One shaft carries the rotor, brake and encoder of a 750 W servo motor; 10,000 a year. Stations are in mm behind the mounting face.

- −35 to −5.5: output end 19 h6, key 6 x 6 x 25 ending at −9.5, M6 end thread.
- −2.3 to 2.7: rubbing seal for 20 mm.
- 4.5 to 18.5: bearing, bore 20, inner ring 28.6 outside, locked both ways.
- 28 to 94: pressed-on rotor, bore 22; from 31 to 91 a tab 3.9 wide reaches in to radius 10.1.
- 97 to 108: bearing, bore 15, inner ring 21.4 outside.
- 110.5 to 143: passes an 18 mm hole.
- 143.8 to 153.8: brake hub, bore 12, key 4 x 4 x 8, held axially.
- 157 to 165: passes a 13 mm hole.
- 168 to 184: encoder, bore 8; set screw at 171, in line with the rotor tab.

Loads: 335 N radial at −17.5, 167.5 N axial, 7.1 N m at the output, 4.6 N m at the hub.

The seats step up and down in diameter, so the shaft is turned from C45 bar, which can also be hardened locally under the seal. The bearing seats are ground.

The largest diameter is a 25 mm collar between front bearing and rotor. It backs both and stays below the 28.6 mm inner ring. A circlip groove in front of the bearing locks it the other way. A 19.5 mm shoulder stops the rear bearing. The rotor seat is 22.04 mm for a press fit.

Behind the rear bearing the neck is 14.5 mm, which clears the 18 mm hole and gives the 12 mm brake hub its shoulder. A second circlip groove holds the hub.

All three keyways and the encoder flat lie in one line, so one angular setting serves them. That also times the encoder to the rotor.

Bending over the front bearing is 335 × 29 / 785 = 12 MPa. The keyed brake seat, effectively 9.5 mm, sees 27 MPa in torsion.

The part in build123d (millimetres):

```python
"""Shaft."""

from math import radians, tan
from build123d import *

FLANGE_T = 8
STATOR_HOUSING_L = 95
MID_PLATE_T = 5
BRAKE_HOUSING_L = 50
MID_PLATE_AT = FLANGE_T + STATOR_HOUSING_L
BRAKE_HOUSING_AT = MID_PLATE_AT + MID_PLATE_T
REAR_PLATE_AT = BRAKE_HOUSING_AT + BRAKE_HOUSING_L
LEAD_IN = 0.5
BEARING_FIT = 0.01
SPIGOT_L = 4
B6204, B6202 = (20, 28.6, 47, 14), (15, 21.4, 35, 11)
FRONT_BEARING_AT = 4.5
REAR_BEARING_AT = 97
SHAFT_CLIP = (20, 19, 1.2, 2.6)
HUB_CLIP = (12, 11.5, 1, 1.7)
CLIP_PLAY = 0.1
BRAKE_SEAT = MID_PLATE_T + SPIGOT_L
BOSS_TOP = 10
SHEET_T, SHEETS, STACK_AT = 0.5, 120, 31
STACK_L = SHEET_T * SHEETS
CORE_SEAT = 22
PRESS = 0.04
BALANCE_T = 3
CORE_SEAT_END = STACK_AT + STACK_L + BALANCE_T + 1.5
CORE_KEYWAY = 4
CORE_KEYWAY_FLOOR = 9.9
SHAFT_D = 18.99
SHAFT_OUT = 35
SHAFT_STEP_AT = -5
KEY_GRIP = 0.02  # the keyways are P9
KEY = 6
KEYWAY_DEPTH = 3.5
KEY_END_AT = -9.5
END_SINK = 6.4
END_THREAD = 15
END_DRILL = 19
COLLAR_D, SHOULDER_D, NECK_D, STUB_D, STUB_L, CENTRE_DEPTH = 25, 19.5, 14.5, 8, 14, 2.6
BODY_L = 27
BRAKE_GAP = 0.2
ARMATURE_T = 3.8
HUB_L = 10
HUB_BORE = 12
HUB_CLEAR = 0.8
HUB_KEY, HUB_KEY_L, HUB_KEYWAY_DEPTH = 4, 8, 2.5
BODY_AT = MID_PLATE_AT + BRAKE_SEAT
POLE_AT = BODY_AT + BODY_L
ARMATURE_AT = POLE_AT + BRAKE_GAP
DISC_AT = ARMATURE_AT + ARMATURE_T
HUB_AT = DISC_AT + HUB_CLEAR
ENCODER_AT = REAR_PLATE_AT + BOSS_TOP
STUB_AT, STUB_FLAT, STUB_FLAT_L = ENCODER_AT - 1, 0.5, 5
SET_SCREW_AT = 3
DOWN = (Align.CENTER, Align.CENTER, Align.MAX)


def lean(depth, angle):
    return depth * tan(radians(angle))


def outline(corners, plane=Plane.XY):
    """A face through corners (x, y) or (x, y, radius)."""
    with BuildSketch(plane) as sketch:
        with BuildLine():
            if any(len(corner) > 2 for corner in corners):
                FilletPolyline(*[corner[:2] for corner in corners], radius=[corner[2] for corner in corners], close=True)
            else:
                Polyline(*corners, close=True)
        make_face()
    return sketch.sketch


def half_section(corners):
    """Half a section, (radius, z), to revolve about Z."""
    return outline(corners, Plane.XZ)


def shaft_corners():
    """The shaft's outline from the output end, (radius, station), with its two circlip grooves."""
    def step(d, to, next_d, edge=LEAD_IN):
        r, n = d / 2, next_d / 2
        return [(r, to), (n - edge, to), (n, to + edge)] if n > r else [(r, to - edge), (r - edge, to), (n, to)]

    def groove(d, clip, start):
        return [(d / 2, start), (clip[1] / 2, start), (clip[1] / 2, start + clip[2] + CLIP_PLAY), (d / 2, start + clip[2] + CLIP_PLAY)]

    front, rear, hub, stub = B6204[0] + BEARING_FIT, B6202[0] + BEARING_FIT, HUB_BORE - 0.02, STUB_D - 0.01
    return [(SHAFT_D / 2 - 1, -SHAFT_OUT), (SHAFT_D / 2, 1 - SHAFT_OUT), (SHAFT_D / 2, SHAFT_STEP_AT - 0.5), (front / 2, SHAFT_STEP_AT + 0.5),
            *groove(front, SHAFT_CLIP, FRONT_BEARING_AT - SHAFT_CLIP[2] - CLIP_PLAY),
            *step(front, FRONT_BEARING_AT + B6204[3], COLLAR_D),
            *step(COLLAR_D, STACK_AT - BALANCE_T, CORE_SEAT + PRESS, 0.3),
            *step(CORE_SEAT + PRESS, CORE_SEAT_END, SHOULDER_D), *step(SHOULDER_D, REAR_BEARING_AT, rear, 0.3),
            (rear / 2, REAR_BEARING_AT + B6202[3] + 0.5), (NECK_D / 2, REAR_BEARING_AT + B6202[3] + 1.5),
            *step(NECK_D, HUB_AT, hub, 0.3), *groove(hub, HUB_CLIP, HUB_AT + HUB_L), *step(hub, STUB_AT, stub), *step(stub, STUB_AT + STUB_L, 0)[:2]]


def keyways():
    """Output key, rotor sheets and brake hub: (floor, first station, last station, width), all in one line."""
    hub = HUB_AT + (HUB_L - HUB_KEY_L) / 2
    return [(SHAFT_D / 2 - KEYWAY_DEPTH, -SHAFT_OUT - KEY, KEY_END_AT, KEY - KEY_GRIP),
            (CORE_KEYWAY_FLOOR, STACK_AT - CORE_KEYWAY / 2, CORE_SEAT_END + CORE_KEYWAY / 2, CORE_KEYWAY),
            (HUB_BORE / 2 - HUB_KEYWAY_DEPTH, hub, hub + HUB_KEY_L, HUB_KEY - KEY_GRIP)]


with BuildPart() as shaft:
    revolve(half_section([(0, -SHAFT_OUT), *shaft_corners(), (0, STUB_AT + STUB_L)]), Axis.Z)
    with Locations(Plane.XY.offset(-SHAFT_OUT).rotated((180, 0, 0)).shift_origin((0, 0, -SHAFT_OUT))):
        CounterSinkHole(6 / 2, END_SINK / 2, END_THREAD, 90)
        Cylinder(5 / 2, END_DRILL, align=DOWN, mode=Mode.SUBTRACT)
    with Locations((0, 0, STUB_AT + STUB_L)):
        Cone(0, lean(CENTRE_DEPTH, 30), CENTRE_DEPTH, align=DOWN, mode=Mode.SUBTRACT)
    for floor, first, last, width in keyways():
        with BuildSketch(Plane((0, floor, (first + last) / 2), x_dir=(0, 0, 1), z_dir=(0, 1, 0))):
            SlotOverall(last - first, width)
        extrude(amount=KEY, mode=Mode.SUBTRACT)
    with Locations((0, STUB_D / 2 - STUB_FLAT, ENCODER_AT + SET_SCREW_AT)):
        Box(STUB_D, STUB_D, STUB_FLAT_L, align=(Align.CENTER, Align.MIN, Align.CENTER), mode=Mode.SUBTRACT)

result = shaft.part
```
